A small infrared distance sensor looks forward from the top of a thin mast on a robot's trunk. This piece joins the two. Datum: the mast's upper end, z up along the mast.

- Mast: 2.5 mm steel wire.
- Sensor: 29.5 mm wide, 10 mm deep and 13 mm high, 3.6 g. Its middle sits 4 mm to one side of the mast, its underside at z 3 mm.
- The lens stands 3.5 mm out of the sensor's front, over nearly its whole width, and must look out freely.
- Three wires leave the sensor's back.
- The sensor must not turn or slide on the mast when the trunk moves.
- Light; dry rooms.
- 600 a year.

Lens and wires need front and back open, which leaves the underside and the two ends to hold the sensor by. The cradle is a U-shaped trough: a 2 mm floor and two 1.5 mm ends as high as the sensor, with 0.1 mm to spare at each end. The sensor drops in from above and is glued.

Under the floor a tapered boss, 5 to 6 mm across, takes the mast in a blind hole, 2.65 mm wide and 5 mm deep. The hole's end sets the height, and glue in the 0.15 mm of play keeps the cradle from turning or sliding on the wire. Three millimetres of material remain between wire and sensor.

Trough and offset boss come out as one piece when printed in PA12 powder, with no tool to pay for. Such prints stray by about 0.3 mm, more than the play in hole and trough: the hole is cleared to its end with a 2.65 mm drill, and a tight trough is filed until the sensor drops in. With a 3.6 g sensor, strength is no concern; the walls are as thick as handling asks. The trough's lower edges are rounded by 2 mm.

The part in CadQuery (millimetres):

```python
"""Sensor cradle."""

import cadquery as cq

GLUE_PLAY = 0.15
MAST_D = 2.5
SENSOR = (29.5, 13, 13.5)
UP = (True, True, False)


def bore(places, d, depth):
    """Holes that run from each place against its z."""
    return cq.Workplane("XY").pushPoints(places).circle(d / 2).extrude(-depth)


cradle = (
    cq.Workplane("XY", origin=(4, 0, 1))
    .box(SENSOR[0] + 3.2, 10, SENSOR[1] + 2, centered=UP)
    .edges("|Y and <Z")
    .fillet(2)
)
pocket = cq.Workplane("XY", origin=(4, 0, 3)).box(
    SENSOR[0] + 0.2, 10, SENSOR[1], centered=UP
)
socket = (
    cq.Workplane("XZ")
    .polyline([(0, -5), (2.5, -5), (3, 1), (0, 1)])
    .close()
    .revolve(360, (0, 0), (0, 1))
)

result = (
    cradle.cut(pocket)
    .union(socket)
    .cut(bore([(0, 0, 0)], MAST_D + GLUE_PLAY, 5))
)
```
